Each axis rolls on four wheels, so we need 1,200 of these a year. The part is the running rim that goes round the wheel's bearings.

Inside are two 625 bearings, 16 mm outside diameter and 5 mm wide. A steel shim, 10 mm in diameter and 1 mm thick, keeps their inner rings apart. An M5 bolt clamps the inner rings and shim together, and the assembler must be able to push it through without hunting for the shim.

Outside, the rim runs in the side slot of an anodised aluminium rail. The slot is a 90° V, 9.2 mm wide at the rail's face and 1.5 mm deep, and below it is a throat 6.2 mm wide. The wheel's axis is parallel to the face and 10 mm from it. The two wheels on one side of the rail sit on eccentric spacers, which move their axes up to 0.7 mm toward the rail or away from it. With these the assembler presses all four tyres into their slots.

The worst wheel carries 33 N along its axis, at about 300 rpm. It should run quietly without grease, in dry indoor air, and have no play in the slot.

Acetal runs dry and quietly on anodised aluminium and turns cleanly. The tyre is turned from bar in one chucking, so the tread and both bearing seats share an axis.

The rim is 23.9 mm across and reaches 1.95 mm into the slot. Its 45° flanks match the V. The tread is 5.42 mm wide, which presses the flanks 0.06 mm into the V and still leaves 0.39 mm a side in the throat.

The seats are 15.91 mm for a press on the 16 mm rings. The hoop stress is at most 0.09 / 16 × 2,800 = 16 MPa, which acetal bears. Small lead-ins start the bearings square.

A rib between the seats is 0.95 mm thick, thinner than the 1 mm shim, so the bolt clamps only steel. Its 10.6 mm bore keeps the loose shim within 0.3 mm of the axis, where the bolt's tip finds it. The tyre is 10.3 mm wide, so the bearings stand 0.35 mm proud on each side and the rim's sides touch nothing.

The part in build123d (millimetres):

```python
"""Wheel tyre."""

from build123d import *

RAIL_WIDTH = 20
SLOT_MOUTH = 9.2
RAIL_FACE = RAIL_WIDTH / 2
BEARING_SEAT = 15.91  # 625 outer ring pressed into acetal
BEARING_RIB_D = 10.6  # the rib parts the two bearings, and keeps their spacer within 0.3 of the axis for the bolt's tip to find
RIB_PLAY = 0.05  # the rib is thinner than the spacer, so the bolt loads the inner rings only
SHIM_T = 1
LEAD_IN = 0.3
WHEEL_D, WHEEL_W = 23.9, 10.3
WHEEL_Y = 20
WHEEL_PRELOAD = 0.06  # the eccentrics press each tyre this far into its V
WHEEL_TREAD = SLOT_MOUTH - 2 * (WHEEL_D / 2 + RAIL_FACE - WHEEL_Y - WHEEL_PRELOAD)  # flanks on the slot's 90 degree V
WHEEL_SIDE_D = WHEEL_D - (WHEEL_W - WHEEL_TREAD)
outside = [(WHEEL_D / 2, WHEEL_TREAD / 2), (WHEEL_SIDE_D / 2, WHEEL_W / 2)]
width = WHEEL_W
spacer = SHIM_T

seat, rib = BEARING_SEAT / 2, spacer - RIB_PLAY
half = [*outside, (seat + LEAD_IN, width / 2), (seat, width / 2 - LEAD_IN), (seat, rib / 2), (BEARING_RIB_D / 2, rib / 2)]
with BuildPart() as shell:
    with BuildSketch(Plane.XZ):
        Polygon(*half, *[(r, -z) for r, z in reversed(half)], align=None)
    revolve(axis=Axis.Z)

result = shell.part
```
